Each rotor of a spraying drone has two folding blades, held between a plate on the motor and a bar above; design the plate. Measured from the rotor's axis, the motor offers four M6 threads at 20 mm radius, 90° apart. The blades pivot on M8 bolts 62 mm to either side, in line with two of those threads, and each bolt's head bears on the underside. On top stand a 14 mm bush round each bolt and, over the two threads in line, the bar's posts. Round each bush lies a 40 mm washer on which the blade turns; the middle of the blade's root is 9 mm above the plate. At 2,200 rpm each blade pulls outward with 5 kN. The rotor lifts 410 N and takes up to 32 N m. It works outdoors in pesticide mist, and 240,000 are needed a year.

Everything this part touches is flat, and its holes all run one way. At 240,000 a year that makes it a blanking job: 6061-T6 sheet, 4.76 mm thick, pierced and blanked, then tumbled and anodised against the spray.

The outline is a long lozenge, 164 mm by about 64 mm. It is widest at the axis, where the four screws sit and the blades' bending is greatest, and tapers to round ends beyond the pivots.

The section to check is through the 8.2 mm pivot hole, where the plate is about 42 mm wide. The bar takes nearly half of a blade's pull. Even the whole of it, in line with the plate, would stretch this section at only 5,000 / (33.6 × 4.76) = 31 MPa. But the rotor must never run without the bar: the pull acts 11.4 mm above the plate's middle, and would then bend the plate at 5,000 × 11.4 / (33.6 × 4.76² / 6) = 449 MPa, where 6061-T6 yields at about 275 MPa. The bolt would press on the hole with 5,000 / (8 × 4.76) = 131 MPa. The four screw holes are 6.4 mm, plain clearance for M6.

CAD program (CadQuery, mm):

```python
"""Hub plate."""

import cadquery as cq

SIDES = (1, -1)


def both_y(half):
    """An outline from its half on one side of the x axis."""
    return half + [(x, -y) for x, y in half[::-1] if y]


HUB_CIRCLE = 20
HUB_SCREWS = [(HUB_CIRCLE, 0), (-HUB_CIRCLE, 0), (0, HUB_CIRCLE), (0, -HUB_CIRCLE)]
PIVOT_R = 62
PLATE_T = 4.76
HUB_PLAN = both_y([(PIVOT_R + 20, 17), (0, 33), (-PIVOT_R - 20, 17)])

plate = (
    cq.Workplane("XY")
    .polyline(HUB_PLAN)
    .close()
    .extrude(PLATE_T)
    .edges("|Z and (>Y or <Y)")
    .fillet(40)
    .edges("|Z and (>X or <X)")
    .fillet(16)
    .faces(">Z")
    .workplane(origin=(0, 0, 0))
    .pushPoints(HUB_SCREWS)
    .hole(6.4)
    .faces(">Z")
    .workplane(origin=(0, 0, 0))
    .pushPoints([(i * PIVOT_R, 0) for i in SIDES])
    .hole(8.2)
)

result = plate
```
